- A tablet holder tilts on two ears, which are part of it and turn with it in the head; bearing and sensor stay with the head. This part is the axle at one ear, and it also tells an angle sensor where the holder stands.
- Datum: middle plane of the head; distances run outward along the axis, in mm.
- Ear: moulded glass-filled nylon, from 11.4 to 15. The part must follow it with no slack.
- Plain bearing: bore 4.5, from 15.4 to 19.1.
- Sensor: hollow rotor from 22 to 25, bore 4 with a flat 1.5 from the axis.
- From inside, the drive shaft's tip must be centred: 2.94 in diameter, reaching 14.1, with a shoulder at 11.5. It may turn against this part when a clutch slips.
- Load: about 20 N across the axis; ±30° of slow movement.
- Yearly need 3,000.

Angle errors come from slack in the ear, so the stub is an insert and the nylon is moulded round it. I start from 10 mm hexagon bar: the flats lock it against turning and cost no milling. A groove 1.3 mm wide and 8 mm in diameter fills with nylon and stops it pulling out.

Free-cutting steel suits a small part that is mostly lathe work. The hexagon ends at 15.3, just clear of the ear and 0.1 mm short of the bearing. The journal is 4.44 mm, for 0.06 mm of play in the bore. At 20 N and about 2 mm of lever its bending stress is only some 5 MPa.

The outer end drops to 4 mm with a milled flat, which turns the sensor's rotor. A blind 3 mm hole, 2.6 mm deep, centres the drive shaft's tip and lets it turn when the clutch slips.

The model, in build123d:

```python
"""Tilt stub."""

import math
from functools import cache
from build123d import *

TILT_PILOT = 3
PILOT_L = 2.6
STUB_HEX, STUB_START, STUB_SHOULDER, JOURNAL_D, JOURNAL_END, POT_D, POT_FLAT, POT_END = 10, 11.6, 15.3, 4.44, 20.5, 4, 1.5, 25
STUB_GROOVE, STUB_GROOVE_D = (12.6, 13.9), 8  # the ear's nylon fills it
POT_X = 22


def tan(degrees):
    return math.tan(math.radians(degrees))


def brick(xs, ys, zs):
    (x0, x1), (y0, y1), (z0, z1) = sorted(xs), sorted(ys), sorted(zs)
    return Solid.make_box(x1 - x0, y1 - y0, z1 - z0, Plane((x0, y0, z0)))


def turned(profile):
    """The body that a profile of (radius, z) sweeps about Z."""
    with BuildPart() as body:
        with BuildSketch(Plane.XZ):
            Polygon(*profile, align=None)
        revolve(axis=Axis.Z)
    return body.part


def hexagon(plane, flats, length):
    with BuildPart() as bar:
        with BuildSketch(plane):
            RegularPolygon(flats / 2, 6, major_radius=False)
        extrude(amount=length)
    return bar.part


def stub_seat():
    """Drilled for the shaft's end."""
    return turned([(0, STUB_START), (TILT_PILOT / 2, STUB_START), (TILT_PILOT / 2, STUB_START + PILOT_L), (0, STUB_START + PILOT_L + TILT_PILOT / 2 * tan(31))])


@cache
def make_tilt_stub():
    """Moulded into one of the holder's ears: it carries the shaft's end, runs in a bush, and turns the potentiometer with the holder even when the clutch slips."""
    journal_r, tip_r = JOURNAL_D / 2, POT_D / 2
    with BuildPart() as stub:
        add(hexagon(Plane.XY.offset(STUB_START), STUB_HEX, STUB_SHOULDER - STUB_START))
        add(Pos(0, 0, STUB_GROOVE[0]) * flat_washer(STUB_GROOVE_D, 2 * STUB_HEX, STUB_GROOVE[1] - STUB_GROOVE[0]), mode=Mode.SUBTRACT)
        add(turned([(0, STUB_SHOULDER), (journal_r, STUB_SHOULDER), (journal_r, JOURNAL_END), (tip_r, JOURNAL_END), (tip_r, POT_END - 0.4), (tip_r - 0.4, POT_END), (0, POT_END)]))
        add(stub_seat(), mode=Mode.SUBTRACT)
        add(brick((-5, 5), (-5, -POT_FLAT), (POT_X - 1, POT_END + 1)), mode=Mode.SUBTRACT)
    return stub.part


def flat_washer(bore, outside, thickness):
    return turned([(bore / 2, 0), (outside / 2, 0), (outside / 2, thickness), (bore / 2, thickness)])


result = make_tilt_stub()
```
